The base holds a bench tube bender's fixed post and stops its die from turning. Heights are from the bench, positions from the post's axis.

- Bench: four M10 bolts on a 102 mm square.
- Post: pressed in from below. Its seat is 30.06 mm across and ends at height 35; under it is a collar, 35 mm across, from height 1 to 5.
- Die: its 50 mm hub turns on the base at height 38. A lug, level with the hub's foot and reaching 59 mm out, must be stopped with its flat face in the plane x = 0, on the +y side. It pushes toward +x with 415 N m.
- Over the base, the rest of the die stays above height 47.
- A carriage circles the post: beyond 61 mm out, nothing may stand above height 30, bolt heads included.
- Gritty, unheated workshops; 3,000 a year.

The base needs a flat seat, a deep bore and one strong stop. I cast it in ductile iron, since boss and stop block then come in one piece with the plate, and mill only the working faces.

The plate is 124 mm square and 15 mm thick, which leaves room round the 11 mm bolt holes. Their pads are faced at 18 mm, so a bolt head and washer may be 12 mm high.

The boss rises to 38 mm and gives the post some 30 mm of press fit. A 36 x 5 mm recess below takes the collar, which then can't pull up through the base.

The stop block rises to 46 mm, so it catches 8 mm of the lug and passes under the die. It meets the lug between about 34 and 58 mm from the axis: 415/0.046 = 9 kN. It is about 21 mm wide there and runs into the boss. Above 29 mm its outer end is rounded at 59 mm, to let the carriage by.

The model, in FreeCAD:

```python
"""Base."""

import math

import FreeCAD as App
import Part
from FreeCAD import Vector

DRAFT, STOCK = 1.5, 2.5  # sand castings: draft, and stock on faces that are machined
CAST_R = 3
EDGE_R = 1.5
BASE_W, BASE_R, PLATE_T = 124, 11, 15
BOLT_PITCH, BOLT_HOLE = 102, 11  # for the user's M10 bench bolts (ISO 273), whose heads bear on the pads
PAD_D, PAD_Z = 20, 18
BOSS_D, BOSS_Z, BOSS_DRAFT = 68, 38, 5
STOP_W, STOP_FROM, STOP_Z = 22, 18, 46  # the stop block's width and inner end
STOP_R, STOP_CLEAR_Z = 59, 29  # its outer end is rounded about the post, so that the carriage passes it with the smallest die
ROOT_BORE = 30
COLLAR_BORE = 36
COLLAR_DEPTH = 5

UP = Vector(0, 0, 1)
BOLTS = [(x, y) for x in (-BOLT_PITCH / 2, BOLT_PITCH / 2) for y in (-BOLT_PITCH / 2, BOLT_PITCH / 2)]


def inset(height, draft):
    return height * math.tan(math.radians(draft))


def drafted_block(x1, y1, x2, y2, height):
    d = inset(height, DRAFT)
    # a wedge narrows along y, so it is made lying down and then stood up
    block = Part.makeWedge(
        x1, -STOCK, -y2, -y2 + d, x1 + d,
        x2, height - STOCK, -y1, -y1 - d, x2 - d,
    )
    return block.rotated(Vector(0, 0, 0), Vector(1, 0, 0), 90)


def drafted_cylinder(radius, height, base):
    return Part.makeCone(radius, radius - inset(height, BOSS_DRAFT), height, base)


def rounded_plate():
    height = PLATE_T + STOCK
    c = BASE_W / 2 - BASE_R
    corner = Vector(c, c, -STOCK)
    notch = Part.makeBox(2 * BASE_R, 2 * BASE_R, height, corner)
    rounding = Part.makeCone(BASE_R, BASE_R - inset(height, DRAFT), height, corner, UP, 90)
    turns = (0, 90, 180, 270)
    plate = drafted_block(-BASE_W / 2, -BASE_W / 2, BASE_W / 2, BASE_W / 2, height)
    plate = plate.cut([notch.rotated(Vector(0, 0, 0), UP, turn) for turn in turns])
    plate = plate.fuse([rounding.rotated(Vector(0, 0, 0), UP, turn) for turn in turns])
    return plate.removeSplitter()


def base_casting():
    plate = rounded_plate()
    # the stop block, flush with the plate's far side
    stop = drafted_block(-STOCK, STOP_FROM, STOP_W, BASE_W / 2, STOP_Z + 2 * STOCK)
    boss = drafted_cylinder(BOSS_D / 2, BOSS_Z + STOCK - PLATE_T, Vector(0, 0, PLATE_T))
    body = plate.fuse(stop).removeSplitter().fuse(boss).removeSplitter()

    for radius, on_rim in ((CAST_R, False), (EDGE_R, True)):  # the roots of boss and block, then the plate's rim

        def chosen(edge):
            m = edge.CenterOfMass
            return PLATE_T - 1 < m.z < BOSS_Z and (max(abs(m.x), abs(m.y)) > BOLT_PITCH / 2) == on_rim

        body = body.makeFillet(radius, [edge for edge in body.Edges if chosen(edge)])

    pads = []
    for x, y in BOLTS:
        base = Vector(x, y, PLATE_T - EDGE_R)
        pad = drafted_cylinder(PAD_D / 2, PAD_Z + STOCK - PLATE_T + EDGE_R, base)
        # the pad's seam faces the post, clear of the rounded rim
        pads.append(pad.rotated(base, UP, math.degrees(math.atan2(-y, -x))))
    return body.fuse(pads).removeSplitter()


result = base_casting().common(
    Part.makeBox(BASE_W, BASE_W, STOP_Z, Vector(-BASE_W / 2, -BASE_W / 2, 0))
)
result = result.cut(
    Part.makeCylinder(BASE_W, STOP_Z, Vector(0, 0, STOP_CLEAR_Z)).cut(
        Part.makeCylinder(STOP_R, STOP_Z, Vector(0, 0, STOP_CLEAR_Z))
    )
)
# the die's seat and the stop face
result = result.cut(Part.makeCylinder(BOSS_D / 2, STOP_Z - BOSS_Z, Vector(0, 0, BOSS_Z)))
result = result.cut(
    Part.makeBox(BOSS_D / 2, BASE_W / 2, STOP_Z - BOSS_Z, Vector(-BOSS_D / 2, 0, BOSS_Z))
)
for x, y in BOLTS:
    result = result.cut(Part.makeCylinder(PAD_D / 2, STOCK, Vector(x, y, PAD_Z)))
    result = result.cut(Part.makeCylinder(BOLT_HOLE / 2, STOP_Z, Vector(x, y, 0)))
result = result.cut(Part.makeCylinder(ROOT_BORE / 2, STOP_Z))
result = result.cut(Part.makeCylinder(COLLAR_BORE / 2, COLLAR_DEPTH))
result = result.removeSplitter()
Part.show(result)
```
